Work face of a rotary stage for laser marking and inspection: 120 mm across, carrying 3 kg anywhere out to 50 mm radius, and turned with up to 1.2 N m.

It mounts on the inner ring of a crossed roller bearing. Call the ring's top face z = 0. The inner ring has a 10 mm bore, M3 threads on a 16 mm circle at 45, 135, 225 and 315 deg, and turns out to 24 mm diameter. At most 4 mm of thread is free. The fixed outer ring lies level with it, from 29.5 to 52 mm, and is held by six M3 cap screws, heads 5.5 mm wide and sunk 0.3 mm below the ring's face, on a 42 mm circle. These must be reachable with the table in place.

Fixtures need M6 threads, eight equally spaced on each of the 50, 75 and 100 mm circles, and their screws may stand out 4 mm below. Keep the face below z = 22 and its bending under 0.02 mm. 600 a year, at no more than 0.3 kg each.

Fixture screws on the 50 mm circle come down right over the fixed ring, so the platter has to stand clear of it. A land 23 mm across and 4.5 mm high lifts the plate. It touches the turning ring only and leaves 0.5 mm under a screw that stands 4 mm out. A 9.98 mm spigot centres it.

I turn it from a slice of 6061 bar, then drill and tap it on the mill and anodise it black. It weighs 0.23 kg; steel would be 0.67 kg.

The plate is 8 mm thick. A strip only 23 mm wide would bend 0.008 mm under 30 N at 50 mm radius, while 5 mm would give 0.035 mm.

Four M3 × 12 screws, heads sunk below the face, enter the ring by 3.5 mm. One 6 mm hole at 21 mm radius passes over each bearing screw as the table turns.

CAD program (CadQuery, mm):

```python
"""Platter. z = 0 is the plate's underside, 4.5 above the ring's top face."""

from math import cos, radians, sin
import cadquery as cq

EDGE = 0.5  # chamfer of the plate's outside edges and the access hole
LEAD = 0.3  # lead-in of holes and small ends
CLEARANCE = {3: 3.4, 4: 4.5, 5: 5.5, 6: 6.6}
TABLE_BEARING = (10, 24, 29.5, 52, 8)  # bore, inner land, outer land, outside, width
BEARING_BORE, BEARING_W = TABLE_BEARING[0], TABLE_BEARING[-1]
RING_M, INNER_CIRCLE, OUTER_CIRCLE = 3, 16, 42  # RU28: four threads through the inner ring, six counterbores in the outer
SEAT_DEPTH = 4.5
LAND_D = 23  # bears on the inner ring only
SPIGOT_D, SPIGOT_H = BEARING_BORE - 0.02, 3  # enters the ring's bore from above
PLATTER_D, PLATTER_T, PLATTER_GAP = 120, 8, 8
FIXTURE_M, FIXTURE_ROWS, FIXTURE_CIRCLES = 6, 8, (50, 75, 100)  # a fixture's screws may stand 4 out below on any circle
PLATTER_SINK_D = 6.5
PLATTER_SINK = 4
ACCESS_D, ACCESS_ANGLE = 6, -70  # passes over each of the bearing's screws
RISER_H, RISER_R = PLATTER_GAP + SEAT_DEPTH - BEARING_W, 0.8


def polar(r, angle):
    return r * cos(radians(angle)), r * sin(radians(angle))


FIXTURE_HOLES = [polar(d / 2, k * 360 / FIXTURE_ROWS) for k in range(FIXTURE_ROWS) for d in FIXTURE_CIRCLES]
PLATTER_SCREWS = [polar(INNER_CIRCLE / 2, a) for a in range(45, 360, 90)]
ACCESS = polar(OUTER_CIRCLE / 2, ACCESS_ANGLE)


def at_riser_root(edge):
    return abs(edge.radius() - LAND_D / 2) < 1e-4 and abs(edge.Center().z) < 1e-4


platter = cq.Workplane("XY").circle(PLATTER_D / 2).extrude(PLATTER_T).faces("|Z").edges().chamfer(EDGE)
for d, length in ((LAND_D, RISER_H), (SPIGOT_D, SPIGOT_H)):
    platter = platter.faces("<Z").workplane().circle(d / 2).extrude(length)
    platter = platter.faces("<Z").edges().chamfer(LEAD)
platter = platter.edges("%CIRCLE").filter(at_riser_root).fillet(RISER_R)

# Holes with a lead-in, into the part from the top
platter = (
    platter.faces(">Z")
    .workplane(origin=(0, 0, 0))
    .pushPoints(FIXTURE_HOLES)
    .cskHole(FIXTURE_M, FIXTURE_M + 2 * LEAD, 90)
    .pushPoints(PLATTER_SCREWS)
    .cskHole(PLATTER_SINK_D, PLATTER_SINK_D + 2 * LEAD, 90, PLATTER_SINK)
    .pushPoints(PLATTER_SCREWS)
    .hole(CLEARANCE[RING_M])
    .pushPoints([ACCESS])
    .cskHole(ACCESS_D, ACCESS_D + 2 * EDGE, 90)
)

result = platter
```
